The moving link of a robot joint bolts to this part, which passes the torque on to the planet carrier behind it. Heights run forward from the carrier's front face.

- Link, at 5 mm: M3 threads on 26.5 mm at 30°, 150° and 270°, and on 24.5 mm at 90°, 210° and 330°; 4 mm dowels on 20 mm at 0°, 120° and 240°. Its face is flat.
- Housing: a 33.6 mm hole round the part, which must not rub.
- Carrier: 13.5 mm bore; 3.2 mm screw holes on 24.5 mm at 60°, 180° and 300°; 2.98 mm reamed holes on 18.6 mm at 30°, 150° and 270°.
- Main bearing: its inner ring, 30 by 32.2 mm, ends at 0 and is to be held there.
- A small bearing, 5 x 11 x 4 mm, sits from -2 to 2 and steadies an inner shaft.
- Load: 20 N m, reversing without play, and 15 N m of tilt.
- Yearly need: 2,000.

Reversing torque must find no slack, so dowels carry it and screws only clamp. Three 3 mm dowels on 18.6 mm take 20 / (3 x 0.0093) = 717 N each. Their holes are 0.02 mm tight and are reamed through the carrier with both pieces bolted together. They stop on floors 3.2 mm deep, over a small air room, which leaves 1.2 mm of metal under the link's face.

I turn the flange from 7075 for the sake of its threads. At 33 mm it runs 0.3 mm clear of the housing and covers the bearing's inner ring without touching the outer one. The M3 clamping screws sink in counterbores 3.2 mm deep. Their heads may be 3 mm high, so counterbores of just that depth would have no room for tolerance: one cut 0.1 mm shallow could leave a head 0.1 mm proud, and the link would not lie flat. The extra 0.2 mm takes that up and leaves 1.8 mm of metal under the heads. A 13.47 mm pilot behind the flange centres the carrier and holds the small bearing, bonded in an 11.02 mm seat. The 9 mm bore in front gives that bearing its shoulder and lets an anvil back it during assembly.

The part in FreeCAD (millimetres):

```python
"""Output flange."""

import FreeCAD as App
import Part
from FreeCAD import Vector

EDGE = 0.4
LEAD_IN, BREAK = 0.3, 0.2  # chamfers of seats and of other edges
SLIP, TIGHT = 0.03, 0.02  # play of the pilot in the carrier and interference of a press fit, both on the diameter
FLANGE_D = 33
FLANGE_T = 5
FLANGE_BORE, RECESS_D, RECESS_DEPTH = 9, 12.5, 0.5
FLANGE_DOWEL_D, FLANGE_DOWEL_PCD = 4, 20
FLANGE_SCREW_PCD, FLANGE_SCREW_ANGLE, FLANGE_CBORE = 24.5, 60, 5.8
FLANGE_THREADS = [(26.5, 30), (24.5, 90)]  # circle and first angle of each three M3 for the moving link
THREAD = {1.6: (0.35, 1.25, 1.8), 2: (0.4, 1.6, 2.2), 2.5: (0.45, 2.05, 2.7), 3: (0.5, 2.5, 3.2)}
MOUTH = 0.1  # chamfer of drilled holes
CAP_HEAD = {2.5: (4.5, 2.5, 2), 3: (5.5, 3, 2.5)}  # ISO 4762: diameter, height, key
HEAD_SUNK = 0.2  # the clamping screws' heads lie this far under the link's face
PLANETS = 3
DRIVE_PIN_D = 3
DRIVE_PCD = 18.6
DRIVE_ANGLE = 30
PIN_SEAT, VENT_D = 3.2, 1.5  # depth of the floors that the dowels are pressed down to, and diameter of the air room beyond
PIN_NOSE = 0.5  # length of their tapered ends
AIR_ROOM = 0.6  # under each dowel's floor, as the flange's face has no vent
DRIVE_HOLE = DRIVE_PIN_D - TIGHT
PILOT_D, PILOT_L = 13.5, 2
SMALL_D = 11
SMALL_W = 4
PILOT_SEAT = SMALL_D + 0.02
FLANGE_OUT = [(PILOT_D - SLIP, -PILOT_L, LEAD_IN), (PILOT_D - SLIP, 0), (FLANGE_D, 0, BREAK), (FLANGE_D, FLANGE_T, EDGE)]
FLANGE_IN = [
    (PILOT_SEAT, -PILOT_L, LEAD_IN), (PILOT_SEAT, SMALL_W - PILOT_L),
    (FLANGE_BORE, SMALL_W - PILOT_L), (FLANGE_BORE, FLANGE_T - RECESS_DEPTH),
    (RECESS_D - 2 * RECESS_DEPTH, FLANGE_T - RECESS_DEPTH), (RECESS_D, FLANGE_T)]


def spaced(count, first=0):
    return [first + 360 * k / count for k in range(count)]


def circle_of(pcd, angles, z=0, flipped=False):
    """Places on a pitch circle, each with its x pointing outward; flipped ones look to the rear."""
    place = App.Placement(Vector(pcd / 2, 0, z), App.Rotation(Vector(1, 0, 0), 180 * flipped))
    return [App.Placement(Vector(0, 0, 0), App.Rotation(Vector(0, 0, 1), a)) * place for a in angles]


def half_section(outside, inside):
    """The face that a turned piece is revolved from."""
    corners = outside + inside[::-1]
    points = []
    for i, (d, z, *edge) in enumerate(corners):
        corner = Vector(d / 2, 0, z)
        if edge:
            for beside in (corners[i - 1], corners[(i + 1) % len(corners)]):
                along = Vector(beside[0] / 2, 0, beside[1]) - corner
                along.normalize()
                points.append(corner + along * edge[0])
        else:
            points.append(corner)
    return Part.Face(Part.makePolygon(points + points[:1]))


def turned(outside, inside):
    return half_section(outside, inside).revolve(Vector(0, 0, 0), Vector(0, 0, 1), 360)


def pin_seat(d, length):
    """A flat-floored hole below z = 0, reamed down to the pin's nose, and a vent or air room for the rest of the length."""
    drill, reamed = round(d - 0.1, 1), PIN_SEAT - PIN_NOSE
    return turned([(VENT_D, -length), (VENT_D, -PIN_SEAT), (drill, -PIN_SEAT), (drill, -reamed), (d, -reamed),
                   (d, -MOUTH), (d + 2 * MOUTH, 0)], [(0, -length), (0, 0)])


def through_hole(d, length, edge=MOUTH):
    """A chamfered hole below z = 0."""
    return turned([(d, -length), (d, -edge), (d + 2 * edge, 0)], [(0, -length), (0, 0)])


def counterbored_hole(d, head_d, head_depth, length):
    """A hole below z = 0 with room for a screw's head."""
    return turned([(d, -length), (d, -head_depth), (head_d, -head_depth), (head_d, 0)], [(0, -length), (0, 0)])


thread, dowel = through_hole(3, FLANGE_T), through_hole(FLANGE_DOWEL_D, FLANGE_T)
drive = pin_seat(DRIVE_HOLE, PIN_SEAT + AIR_ROOM)
screw = counterbored_hole(THREAD[3][2], FLANGE_CBORE, CAP_HEAD[3][1] + HEAD_SUNK, FLANGE_T)

flange = turned(FLANGE_OUT, FLANGE_IN)
holes = [(screw, circle_of(FLANGE_SCREW_PCD, spaced(PLANETS, FLANGE_SCREW_ANGLE), FLANGE_T))]
for pcd, first in FLANGE_THREADS:
    holes.append((thread, circle_of(pcd, spaced(PLANETS, first), FLANGE_T)))
holes.append((dowel, circle_of(FLANGE_DOWEL_PCD, spaced(PLANETS), FLANGE_T)))
holes.append((drive, circle_of(DRIVE_PCD, spaced(PLANETS, DRIVE_ANGLE), 0, flipped=True)))
flange = flange.cut([hole.transformed(place.toMatrix()) for hole, places in holes for place in places])

result = flange
Part.show(result)
```
